The dust box of a robot vacuum needs a lid by which the owner also lifts the box out of the robot. Heights run from the box's rim.

- Rim: 160 x 63.5 mm outside, corners 4 mm, wall 1.6 mm.
- A silicone band, 1.1 mm thick and 3.5 mm high, is to seal against the inside of that wall, squeezed by 0.2 mm.
- On each short side, 38.5 mm from the rear edge, the box has a barb 6.4 mm wide that stands out 0.9 mm, 9.4 to 12.8 mm below the rim. Outside the wall there is 3.8 mm of room, 13 mm wide.
- The robot's own cover closes 3 mm above the rim and should keep the box from rising.
- The filter's upper edge, 4.4 mm below the rim and 14.2 mm from the rear at its front face, must be pressed rearward.
- Suction inside reaches 5,000 Pa.
- It must open by hand, thousands of times. 60,000 a year.

Suction pulls the lid down with 160 x 63.5 mm x 0.005 MPa = 51 N, so only handling tries to open it, and two snap latches are enough. It is moulded in ABS, clear like a window on the dust.

The plate is 1.6 mm thick. Under it a spigot, 2.5 mm inside the rim's outline, carries the silicone band and squeezes it by 0.2 mm against the wall.

There is no height for a handle. Two wells, 18 x 19 mm and 10 mm deep, leave a 7 mm bar between them for finger and thumb.

Each latch is a tongue 12 mm wide and about 1.5 mm thick, with an eye that hooks over the barb by some 0.6 mm. Its flared tip, 19 mm below the rim, gives a fingertip enough leverage to free it with 3 to 4 N. Whether the tongues last for thousands of openings is to be tested.

Two tapered pegs slide in front of the filter and push its top edge back. Two ribs on the plate end just under the robot's cover, which holds the box down. Side cores form the latches' outsides and eyes.

The part in FreeCAD (millimetres):

```python
"""Bin lid. Finger and thumb lift the bin by the bar between its wells. A latch at each end hooks over the bin's barb; 3 N at its flared tip free it.
z counts downward from the outside of the robot's cover, which is 3 thick: the bin's rim is at z = 6. y is forward, and the rim's rear edge is at y = -79.5."""

import math
import FreeCAD as App
import Part
from FreeCAD import Vector

LEFT, RIGHT = 1, -1
SIDES = (LEFT, RIGHT)
DRAFT = 0.6
ROOT_R = 0.8  # inside corners of cases, ribs and bosses
LID_T = 3
BIN = (-80, 80, -79.5, -32)
BIN_Z, BIN_T, BIN_STEP = 6, 1.6, (-16, 27.5)  # the rim's z, the wall, and the front (y) and underside (z) of the bin's forward part
BIN_SEAL = (1.1, 0.2, 3.5)  # thickness, squeeze and height
FILTER = (124, 10, 44)
FILTER_Z = 32.4
FILTER_GAP = 2.6
BIN_CATCH_Y, BIN_CATCH_W, BIN_CATCH_Z, BIN_LATCH_Z = -41, 12, (15.4, 18.8), 25
FINGER_WELL = (18, 19, 10)


def tan(angle):
    return math.tan(math.radians(angle))


def outline(points, y=0):
    """A face from points in x, z."""
    corners = [Vector(px, y, pz) for px, pz in points]
    return Part.Face(Part.makePolygon(corners + corners[:1]))


def oblong(x0, x1, y0, y1, r, z):
    """A rectangular wire with rounded corners."""
    up = Vector(0, 0, 1)
    return Part.Wire([
        Part.makeLine(Vector(x0 + r, y0, z), Vector(x1 - r, y0, z)),
        Part.makeCircle(r, Vector(x1 - r, y0 + r, z), up, 270, 360),
        Part.makeLine(Vector(x1, y0 + r, z), Vector(x1, y1 - r, z)),
        Part.makeCircle(r, Vector(x1 - r, y1 - r, z), up, 0, 90),
        Part.makeLine(Vector(x1 - r, y1, z), Vector(x0 + r, y1, z)),
        Part.makeCircle(r, Vector(x0 + r, y1 - r, z), up, 90, 180),
        Part.makeLine(Vector(x0, y1 - r, z), Vector(x0, y0 + r, z)),
        Part.makeCircle(r, Vector(x0 + r, y0 + r, z), up, 180, 270),
    ])


def centred(w, h, r, at):
    """The limits and corner radius of an oblong about a point."""
    return at[0] - w / 2, at[0] + w / 2, at[1] - h / 2, at[1] + h / 2, r


def prism(profile, start, end):
    return Part.Face(oblong(*profile, start)).extrude(Vector(0, 0, end - start))


def drafted(profile, root, tip, draft=DRAFT):
    """A profile drawn from its root to its tip, narrowing on the way."""
    x0, x1, y0, y1, r = profile
    d = abs(tip - root) * tan(draft)
    return Part.makeLoft([oblong(*profile, root), oblong(x0 + d, x1 - d, y0 + d, y1 - d, r - d, tip)], True, True)


def tub(profile, root, tip, r, draft=DRAFT):
    """A drafted body that is rounded at its tip. As a pocket, it leaves that radius between floor and walls."""
    body = drafted(profile, root, tip, draft)
    return body.makeFillet(r, [e for e in body.Edges if abs(e.CenterOfMass.z - tip) < 0.01])


def turned(*points):
    """A profile of (radius, z) revolved about z."""
    return outline(points).revolve(Vector(0, 0, 0), Vector(0, 0, 1), 360)


def block(x0, x1, y0, y1, z0, z1):
    return Part.makeBox(x1 - x0, y1 - y0, z1 - z0, Vector(x0, y0, z0))


def both(shape):
    return [shape, shape.mirror(Vector(0, 0, 0), Vector(1, 0, 0))]


FILTER_Y = BIN[2] + BIN_T + (FILTER_Z - BIN_Z) * tan(DRAFT) + FILTER_GAP  # of the filter's back, which leans as the bin's wall does


def bin_plan(inset):
    return BIN[0] + inset, BIN[1] - inset, BIN[2] + inset, BIN_STEP[0] - inset, 4 - inset


def latch_eyes():
    y, half, (z0, z1) = BIN_CATCH_Y, BIN_CATCH_W / 2 - 2.5, BIN_CATCH_Z
    return both(block(BIN[1] - 0.5, 120, y - half, y + half, z0 - 0.3, z1 + 0.1))


x, (w, h, deep), top, (thick, squeeze, high) = BIN[1] + 0.2, FINGER_WELL, BIN_Z - BIN_T, BIN_SEAL
wells, spigot = [(s * (w / 2 + 3.5), BIN_CATCH_Y) for s in SIDES], BIN_T + thick - squeeze
latch = outline([(x - 1, top), (x + 1.6, top), (x + 1.45, BIN_LATCH_Z - 4), (x + 3, BIN_LATCH_Z - 0.8), (x + 3, BIN_LATCH_Z), (x + 1.9, BIN_LATCH_Z), (x + 0.15, BIN_LATCH_Z - 3.6), (x, BIN_Z), (x - 1, BIN_Z)], BIN_CATCH_Y - BIN_CATCH_W / 2)

rim_end = BIN_Z + high + 0.5
rim = drafted(bin_plan(spigot), BIN_Z, rim_end).cut(drafted(bin_plan(spigot + 1.2), BIN_Z, rim_end, -DRAFT))
lid = prism(bin_plan(0), top, BIN_Z).fuse(rim).removeSplitter()
lid = lid.fuse([tub(centred(w + 3.2, h + 3.2, 4.6, p), top + 1, top + deep + BIN_T, ROOT_R + BIN_T, draft=2) for p in wells]).removeSplitter()
lid = lid.makeFillet(ROOT_R, [e for e in lid.Edges if abs(e.CenterOfMass.z - BIN_Z) < 0.01 and abs(e.CenterOfMass.y - BIN_CATCH_Y) < h and abs(e.CenterOfMass.x) < 2 * w])
lid = lid.fuse(both(latch.extrude(Vector(0, BIN_CATCH_W, 0)))).removeSplitter()
lid = lid.cut([tub(centred(w, h, 3, p), top, top + deep, ROOT_R, draft=2) for p in wells] + latch_eyes())
peg = turned((0, BIN_Z - 0.5), (1.6, BIN_Z - 0.5), (1.5, 12), (0.6, 15), (0, 15))  # presses the filter's top edge onto its seal
pegs = [peg.translated(Vector(s * 50, FILTER_Y + FILTER[1] + 1.35, 0)) for s in SIDES]
ribs = [prism(centred(1.4, 20, 0.6, (s * 50, BIN_CATCH_Y)), LID_T + 0.05, BIN_Z - 1) for s in SIDES]  # the robot's lid holds the bin down by these
lid = lid.fuse(pegs + ribs).removeSplitter()

result = lid
Part.show(result)
```
